A pump casing has two threaded openings, one for filling and one for draining before frost. Each needs a closure that a fitter can remove every autumn.
- Thread in the iron casing: G1/4 (13.16 diameter, pitch 1.337), tapped 19 mm deep.
- Flat seat round the hole: at least 21 mm across.
- Sealing: a copper ring 13.5 × 17 × 1.5 mm lies on the seat and must stay centred.
- Water at 12 bar, up to 85 °C.
- Turned with an ordinary spanner.
- 8,000 a year.

Brass won't rust into the iron thread, and C360 cuts freely. The plug is turned from 17 mm hexagon bar, so the spanner flats come with the stock. Across flats the head equals the ring's 17 mm, so it covers the ring, and its 19.6 mm corners stay inside the 21 mm seat.

The head is 5 mm high with its corners turned off at 30°. Below it the shank is 12 mm long. The first 1.2 mm stays plain at 13.16 mm and centres the ring's 13.5 mm hole. Then comes a relief, 2.5 mm long and 11 mm in diameter, where the threading tool runs out. The last 8.3 mm is thread with a 1 mm chamfer to start it. Pressure over the ring pushes with only about 270 N.

The part in build123d (millimetres):

```python
"""Plug."""

from math import radians, tan
from build123d import *

PLUG_D = 13.16
PLUG_AF = 17
PLUG_HEAD = 5
PLUG_L = 12
PLUG_NECK, PLUG_RELIEF, PLUG_RELIEF_D = 1.2, 2.5, 11  # the neck centres the sealing ring
CUT = Mode.SUBTRACT


def outline(points, plane=Plane.XY):
    """A polygon; a third number rounds that corner."""
    with BuildSketch(plane) as sketch:
        with BuildLine():
            Polyline([p[:2] for p in points], close=True)
        make_face()
        for u, v, radius in (p for p in points if len(p) == 3):
            fillet(sketch.vertices().sort_by_distance((u, v, 0))[0], radius)
    return sketch.sketch


def turn(points, mode=Mode.ADD, plane=Plane.XY):
    """Revolves (station, radius) points about the plane's first axis."""
    return revolve(outline(points, plane), Axis(plane.origin, plane.x_dir), mode=mode)


def steps(start, *lengths):
    """The half section of a stepped shaft or bore, from (diameter, end) pairs."""
    points = [(start, 0)]
    for diameter, end in lengths:
        points += [(points[-1][0], diameter / 2), (end, diameter / 2)]
    return points + [(points[-1][0], 0)]


def hexagon(across, height, base=0):
    """A hexagon whose upper corners are turned off at 30 degrees."""
    with BuildPart() as prism:
        with BuildSketch(Plane.XY.offset(base)):
            RegularPolygon(across / 2, 6, major_radius=False)
        extrude(amount=height)
        top = base + height
        turn([(top, across / 2 - 0.2), (top, across), (top - (across / 2 + 0.2) * tan(radians(30)), across)], CUT, Plane.ZX)
    return prism.part


with BuildPart() as plug:
    add(hexagon(PLUG_AF, PLUG_HEAD))
    turn(steps(-PLUG_L, (PLUG_D, -PLUG_NECK - PLUG_RELIEF), (PLUG_RELIEF_D, -PLUG_NECK), (PLUG_D, 0)), plane=Plane.ZX)
    chamfer(plug.edges().sort_by(Axis.Z)[0], 1)

result = plug.part
```
